Three identical legs carry the wheels of a 185 g toy quadcopter, so 150,000 are needed a year. A leg goes in by hand, stays in, and can be freed with a screwdriver.

Datum: the wheel's axle; x aft, z up, in mm.
- Wheel: 16 across, 3 wide at the hub. It turns on a steel pin 2 across and 7 long, with a knurl 2.07 across on the last 1.7.
- Socket face: z 9. Its main pocket runs from x -3.8 to 1.2, is 5.8 wide and 7.2 deep, and narrows by 0.6 degrees a side. Small crush ribs at its far end take up play.
- Behind it a passage, 4 wide, goes on through the socket's roof; it ends at x 3.45 at the face and 3.36 at the top. The roof's upper face is at z 17.4, with free room up to z 19.4.
- Hard landing: 5.4 N upward on the wheel.

I make the leg in one ABS injection moulding: a fork below, a tenon and a sprung prong above. The mould opens along the axle, and a slide forms the gap for the wheel.

The fork is 8 mm wide over its cheeks. Its gap is 3.5 mm at the crown and about 3.7 mm at the axle, so a 3 mm hub turns freely, with 0.5 mm over the tread. The bore is 1.98 mm; the pin presses in and its knurl bites one cheek. Shallow grooves outside bring the fork to 7 mm over its cheeks there, so the pin ends flush.

Its shoulder meets the socket's face and takes the 5.4 N. The tenon has 0.06 mm of play a side and is cored from both sides to a 1.2 mm web, to avoid sinks.

The prong is 1 mm thick, and its barb overlaps the roof by 0.6 mm. Bending it that far over 7.9 mm strains the root by 1.4%, which ABS bears.

CAD program (FreeCAD, mm):

```python
"""Leg. A fork about its axle, under a tenon and a barbed prong."""

import math

import FreeCAD as App
import Part
from FreeCAD import Vector

SIDES = (-1, 1)
WALL = 1.2
INSIDE_R = 0.4
CORNER_R = WALL / 2
WHEEL_D = 16
AXLE_D = 2
AXLE_L = 7
AXLE_PRESS = 0.02
SOCKET_Z = 17
FORK_W, FORK_END, FORK_T, FORK_GAP, FORK_GROOVE_W = 8.2, 7.3, 8, 3.5, 2.4
TENON_X, TENON_W, TENON_L, TENON_PLAY, TENON_DRAFT = (-3.8, 1.2), 5.8, 7.2, 0.12, 0.6  # a sliding fit
PRONG_X = (2.3, 3.3)
PRONG_W = 3.4
BARB = 0.65


def rounded_rectangle(x0, x1, y0, y1, z, r):
    """A level rectangular wire at z with corners of radius r."""
    centres = [(x1 - r, y0 + r, 270), (x1 - r, y1 - r, 0), (x0 + r, y1 - r, 90), (x0 + r, y0 + r, 180)]
    arcs = [Part.makeCircle(r, Vector(x, y, z), Vector(0, 0, 1), a, a + 90) for x, y, a in centres]
    edges = []
    for a, b in zip(arcs, arcs[1:] + arcs[:1]):
        edges += [a, Part.makeLine(a.valueAt(a.LastParameter), b.valueAt(b.FirstParameter))]
    return Part.Wire(edges)


def drafted(x0, x1, y0, y1, z0, z1, draft, r):
    """A prism on a rounded rectangle at z0 that narrows toward z1."""
    d = (z1 - z0) * math.tan(math.radians(draft))
    low = rounded_rectangle(x0, x1, y0, y1, z0, r)
    high = rounded_rectangle(x0 + d, x1 - d, y0 + d, y1 - d, z1, r - d)
    return Part.makeLoft([low, high], True, True)


def across(edges, wide):
    """A prism of that width on an outline in the XZ plane, centred on it."""
    face = Part.Face(Part.Wire(edges))
    return face.translated(Vector(0, -wide / 2, 0)).extrude(Vector(0, wide, 0))


def lines(points):
    """The straight edges through the (x, z) points."""
    return [Part.makeLine(Vector(a[0], 0, a[1]), Vector(b[0], 0, b[1])) for a, b in zip(points, points[1:])]


def stroke(z0, z1, wide):
    """An upright line of that width in the XZ plane, with round ends."""
    r = wide / 2
    return Part.Face(Part.Wire([
        Part.Arc(Vector(-r, 0, z0), Vector(0, 0, z0 - r), Vector(r, 0, z0)).toShape(),
        Part.makeLine(Vector(r, 0, z0), Vector(r, 0, z1)),
        Part.Arc(Vector(r, 0, z1), Vector(0, 0, z1 + r), Vector(-r, 0, z1)).toShape(),
        Part.makeLine(Vector(-r, 0, z1), Vector(-r, 0, z0)),
    ]))


def fork_gap():
    """The room for the wheel between the cheeks, open downward."""
    top, low = WHEEL_D / 2 + 0.5, -FORK_END / 2 - 1
    outline = [(-FORK_GAP / 2 - 0.13, low), (FORK_GAP / 2 + 0.13, low), (FORK_GAP / 2, top), (-FORK_GAP / 2, top)]
    front = Part.makePolygon([Vector(-FORK_W, y, z) for y, z in outline + outline[:1]])
    gap = Part.Face(front).extrude(Vector(2 * FORK_W, 0, 0))
    return gap.makeFillet(INSIDE_R, [e for e in gap.Edges if e.CenterOfMass.z > top - 0.01 and e.Length > FORK_W])


shoulder, (inner, outer) = SOCKET_Z - WHEEL_D / 2, PRONG_X
ledge = shoulder + TENON_L + WALL + 0.2

end_r = FORK_END / 2
fork = across(
    lines([(end_r, 0), (FORK_W / 2, shoulder), (-FORK_W / 2, shoulder), (-end_r, 0)])
    + [Part.Arc(Vector(-end_r, 0, 0), Vector(0, 0, -end_r), Vector(end_r, 0, 0)).toShape()],
    FORK_T)

play = TENON_PLAY / 2
tenon_top = shoulder + TENON_L - 0.4
tenon = drafted(TENON_X[0] + play, TENON_X[1] - play, -TENON_W / 2 + play, TENON_W / 2 - play,
                shoulder, tenon_top, TENON_DRAFT, CORNER_R)
tenon = tenon.makeChamfer(0.4, [e for e in tenon.Edges if e.CenterOfMass.z > tenon_top - 0.01])

foot = shoulder + 0.7
bend = INSIDE_R * (1 - math.sqrt(0.5))
prong = across(
    lines([(inner - INSIDE_R, foot), (TENON_X[1] - 0.2, foot), (TENON_X[1] - 0.2, shoulder), (outer, shoulder),
           (outer, ledge), (outer + BARB, ledge), (outer + BARB, ledge + 0.3), (outer - 0.1, ledge + 1.5),
           (inner, ledge + 1.5), (inner, foot + INSIDE_R)])
    + [Part.Arc(Vector(inner, 0, foot + INSIDE_R), Vector(inner - bend, 0, foot + bend),
                Vector(inner - INSIDE_R, 0, foot)).toShape()],
    PRONG_W)

leg = fork.multiFuse([tenon, prong]).removeSplitter()
leg = leg.cut(fork_gap())

core_w, core_l = TENON_X[1] - TENON_X[0] - 2.8, TENON_L - 3.4
for s in SIDES:
    groove = stroke(0, shoulder - 1.8, FORK_GROOVE_W).translated(Vector(0, s * AXLE_L / 2, 0))
    leg = leg.cut(groove.extrude(Vector(0, s * (FORK_T - AXLE_L) / 2, 0)))
    # coring
    floor = s * WALL / 2
    core = Part.makeBox(core_w, FORK_T / 2, core_l,
                        Vector(sum(TENON_X) / 2 - core_w / 2, min(floor, floor + s * FORK_T / 2),
                               shoulder + TENON_L / 2 - core_l / 2))
    core = core.makeFillet(0.6, [e for e in core.Edges if e.BoundBox.YLength > FORK_T / 4 and
                                 e.BoundBox.XLength < 0.01 and e.BoundBox.ZLength < 0.01])
    core = core.makeFillet(INSIDE_R, [e for e in core.Edges if abs(e.CenterOfMass.y - floor) < 0.01])
    leg = leg.cut(core)

leg = leg.cut(Part.makeCylinder((AXLE_D - AXLE_PRESS) / 2, FORK_T, Vector(0, -FORK_T / 2, 0), Vector(0, 1, 0)))

result = leg
Part.show(result)
```
